- Job: ties the column of a two-armed robot stand, and the work table in front of it, to a bench.
- Datum: the column's axis on the bench top; "ahead" is toward the table.
- Column: steel tube, 88.9 mm across with a 4 mm wall, upright at the datum.
- Table: 12 mm aluminium plate, 830 x 600 mm, lying on this part. Its rear edge is 50 mm ahead. Four M6 threads, 7.5 mm deep, open downward 150 mm either side of the centreline, 100 and 420 mm ahead.
- Bench: screws come up from below. Four M10 stand 110 mm either side, 100 and 420 mm ahead; one M12 is at the datum.
- Load: the arms put up to 300 Nm into the column's base, in any direction.
- The underside lies flat on the bench, and nothing may show beside the table.
- Indoor use, frequent moves; 250 a year.

The foot has to spread a 300 Nm column moment over five bench screws without showing beside the table. One flat plate does that, so I laser cut it from 12 mm S355, which also welds well to the column.

Under the table it is 360 x 400 mm, which leaves 30 mm from the table screws to the side edges. A neck 112 mm wide runs back to the column and ends in a 56 mm radius, so 11.5 mm of plate stands outside the tube for the weld. If the neck carried the whole moment alone, it would see 300,000 / (112 x 12² / 6) = 112 MPa, about a third of the yield stress. Fillets of 50 mm lead it into the wide part.

The M10 and M12 holes are threaded through the full 12 mm, because the screws come from below. The four M6 holes are countersunk underneath, so that their heads don't lift the plate off the bench. The plate is powder coated after welding.

The model, in FreeCAD:

```python
"""Foot."""

import FreeCAD as App
import Part
from FreeCAD import Vector

CLEARANCE = {2: 2.2, 2.5: 2.7, 3: 3.4, 4: 4.5, 6: 6.6, 8: 9}
TABLE_BACK = -50
FOOT_T, FOOT_W, FOOT_D, FOOT_END_R = 12, 360, 400, 56
TABLE_SCREWS = [(x, TABLE_BACK - y) for x in (-150, 150) for y in (50, 370)]
BENCH_HOLES = [(x, TABLE_BACK - y) for x in (-110, 110) for y in (50, 370)]  # M10, from under the bench
COLUMN_BOLT = 12  # a fifth bench screw, under the column


def drilled(p, d, depth):
    return Part.makeCylinder(d / 2, depth, Vector(*p, 0))


def countersunk(p, d, depth):
    """For an ISO 10642 head."""
    head = Part.makeCone(1.12 * d, 0, 1.12 * d, Vector(*p, 0))
    return drilled(p, CLEARANCE[d], depth).fuse(head)


def foot_outline():
    back = TABLE_BACK - 10
    front = back - FOOT_D
    points = [
        Vector(-FOOT_END_R, 0, 0),
        Vector(-FOOT_END_R, back, 0),
        Vector(-FOOT_W / 2, back, 0),
        Vector(-FOOT_W / 2, front, 0),
        Vector(FOOT_W / 2, front, 0),
        Vector(FOOT_W / 2, back, 0),
        Vector(FOOT_END_R, back, 0),
        Vector(FOOT_END_R, 0, 0),
    ]
    end = Part.Arc(points[-1], Vector(0, FOOT_END_R, 0), points[0]).toShape()
    return Part.Face(Part.Wire(Part.makePolygon(points).Edges + [end]))


def upright_edges(shape):
    return [e for e in shape.Edges if abs(e.CenterOfMass.z - FOOT_T / 2) < 0.001]


piece = foot_outline().extrude(Vector(0, 0, FOOT_T))
corners = [e for e in upright_edges(piece) if abs(e.CenterOfMass.x) > FOOT_W / 2 - 1]
piece = piece.makeFillet(20, corners)
neck = [
    e for e in upright_edges(piece)
    if abs(e.CenterOfMass.x) < FOOT_END_R + 1 and e.CenterOfMass.y < TABLE_BACK
]
piece = piece.makeFillet(50, neck)

holes = [countersunk(p, 6, FOOT_T) for p in TABLE_SCREWS]
holes += [drilled(p, 10, FOOT_T) for p in BENCH_HOLES]
holes.append(drilled((0, 0), COLUMN_BOLT, FOOT_T))

result = piece.cut(holes)
Part.show(result)
```
